Each landing leg of a spray drone ends at a frame rail, and this piece joins the two. Datum: the leg's axis at the rail's mid-height.

1. The leg is an anodised tube, 25 mm outside, that slides in from below. It is drilled for an M5 bolt at the datum, parallel to the rail's face.
2. The rail's flat face is 17.7 mm from the datum. The leg leans 4.2 degrees to that face.
3. Four M6 screws come through the rail at ±21.5 mm across the leg and ±17 mm along it, and reach 9 mm beyond the face.
4. A hard landing puts 1 kN along the leg.
5. A tank stands on the other side; stay within 25 mm of the leg's axis there.
6. The same piece must serve all four corners. 2,000 a year, outdoors, in chemical spray.

Everything but the 4.2 degree lean is constant along the leg, so the piece is a 52 mm slice of its own extrusion in 6061-T6. At 2,000 a year the die is worth having, and only the face and holes are machined.

The body is 35 mm wide around the leg. The extruded 24.6 mm core is bored to 25.2 mm, so the anodised tube slides in with 0.2 mm of play. A flange 56 mm wide carries the rail screws outside the body. It is extruded over-thick and milled at 4.2 degrees, which leaves about 9.5 to 12 mm at the screws, enough thread for screws that reach 9 mm.

The cross bolt holds the leg: 1 kN over two M5 sections of 14.2 mm² is 35 MPa. The hole patterns are symmetrical, so one piece fits every corner. Anodising protects it.

CAD program (build123d, mm):

```python
"""Leg socket."""

import math
from build123d import *

CLEAR = {3: 3.4, 4: 4.5, 5: 5.5, 6: 6.6, 8: 9.0}  # ISO 273
RAIL_W = 20
RAIL_X = 214
RAIL_Z = 460
LEG_LEAN = 4.5
LEG_SPLAY = 21
TRACK = 422
HOOP_Y = -25
LEG_TOP_Y = 215
FOOT_D = 38
BLOCK_HALF = 17.5
LEG_SOCKET_L = 52
BLOCK_CORE, BLOCK_BORE = 24.6, 25.2  # as extruded, and bored to slide on the anodised leg
LEG_FLANGE, LEG_SOCKET_BOLTS = (7, 28), [(y, z) for y in (-21.5, 21.5) for z in (-17, 17)]
UP = (Align.CENTER, Align.CENTER, Align.MIN)
DOWN = (Align.CENTER, Align.CENTER, Align.MAX)
X, Y, Z = Vector(1, 0, 0), Vector(0, 1, 0), Vector(0, 0, 1)
sin, cos, tan = (lambda a, f=f: f(math.radians(a)) for f in (math.sin, math.cos, math.tan))


def outline(corners, plane=Plane.XY, inset=0):
    """A sketch from corners (x, y) or (x, y, radius), drawn in by inset all round."""
    if sum(a[0] * b[1] - b[0] * a[1] for a, b in zip(corners, corners[1:] + corners[:1])) < 0:
        corners = corners[::-1]
    points, arcs = [Vector(c[0], c[1]) for c in corners], []
    for k, (p, corner) in enumerate(zip(points, corners)):
        come, go = (p - points[k - 1]).normalized(), (points[(k + 1) % len(points)] - p).normalized()
        turn = math.atan2(come.cross(go).Z, come.dot(go))
        inward, side = Z.cross((come + go).normalized()), math.copysign(1, turn)
        p += inward * (inset / math.cos(turn / 2))
        r = max(corner[2] - side * inset, 0) if len(corner) > 2 else 0
        reach = r * abs(math.tan(turn / 2))
        arcs.append((p - come * reach, p + inward * (side * r * (1 / math.cos(turn / 2) - 1)), p + go * reach))
    edges = []
    for arc, after in zip(arcs, arcs[1:] + arcs[:1]):
        if (arc[2] - arc[0]).length > 1e-6:
            edges.append(Edge.make_three_point_arc(*arc))
        if (after[0] - arc[2]).length > 1e-6:
            edges.append(Edge.make_line(arc[2], after[0]))
    return plane * Face(Wire(edges))


def both_halves(half):
    """The corners of a sketch that is symmetric about its first axis."""
    return half + [(c[0], -c[1], *c[2:]) for c in half[::-1] if c[1]]


def seat(point, way):
    """The place of a screw or hole that starts at point and goes in along way."""
    way = Vector(way).normalized()
    return Plane(Vector(point), x_dir=(Y if abs(way.X) > 0.7 else X).cross(way).cross(way) * -1, z_dir=-way).location


def rod(d, start, end, at=(0, 0), mode=Mode.ADD):
    with Locations((*at, min(start, end))):
        Cylinder(d / 2, abs(end - start), align=UP, mode=mode)


def drill(points, way, d, depth):
    with Locations(*(seat(p, way) for p in points)):
        Cylinder(d / 2, depth, align=DOWN, mode=Mode.SUBTRACT)


def point_of(place, *point):
    return (place * Pos(*point)).position


def way_of(place, way):
    return point_of(place, *way) - place.position


HOOPS = {side: Pos(side * TRACK / 2, HOOP_Y, FOOT_D / 2) * Rot(0, 0, 90 - 90 * side) * Rot(0, -LEG_LEAN, 0) for side in (1, -1)}
LEG_RISE = (RAIL_Z - FOOT_D / 2) / cos(LEG_LEAN)
LEG_SKEW = math.degrees(math.asin(sin(LEG_LEAN) * cos(LEG_SPLAY)))  # between a leg and the side rail's wall


def leg_place(side, end, z, toward=1):
    """On a leg at the height z: z up along the leg, x outward, or inward with toward = -1."""
    rise = (z - FOOT_D / 2) / cos(LEG_LEAN)
    origin = point_of(HOOPS[side], 0, side * end * (LEG_TOP_Y + (LEG_RISE - rise) * tan(LEG_SPLAY)), rise)
    up = way_of(HOOPS[side], (0, -side * end * sin(LEG_SPLAY), cos(LEG_SPLAY)))
    return Plane(origin, x_dir=(X - up * up.X) * (side * toward), z_dir=up).location


LEG_REACH = RAIL_X - RAIL_W - leg_place(1, 1, RAIL_Z).position.X
LEG_SEAT = Rot(0, LEG_SKEW, 0) * Pos(LEG_REACH, 0, 0)  # where a leg socket lies on the rail; x points into the rail


def leg_socket_profile():
    (back, half), face = LEG_FLANGE, round(LEG_REACH) + 3
    with BuildSketch() as profile:
        add(outline(both_halves([(-BLOCK_HALF, BLOCK_HALF, 11), (back, BLOCK_HALF, 0.5), (back, half, 2), (face, half, 0.5)])))
        Circle(BLOCK_CORE / 2, mode=Mode.SUBTRACT)
    return profile.face()


with BuildPart() as socket:
    extrude(leg_socket_profile(), LEG_SOCKET_L / 2, both=True)
    rod(BLOCK_BORE, -LEG_SOCKET_L, LEG_SOCKET_L, mode=Mode.SUBTRACT)
    split(bisect_by=Plane(LEG_SEAT.position, z_dir=way_of(LEG_SEAT, X)), keep=Keep.BOTTOM)
    drill([point_of(LEG_SEAT, 0, y, z) for y, z in LEG_SOCKET_BOLTS], way_of(LEG_SEAT, -X), 6, 14)
    drill([(0, -BLOCK_HALF, 0)], Y, CLEAR[5], 2 * BLOCK_HALF)

result = socket.part
```
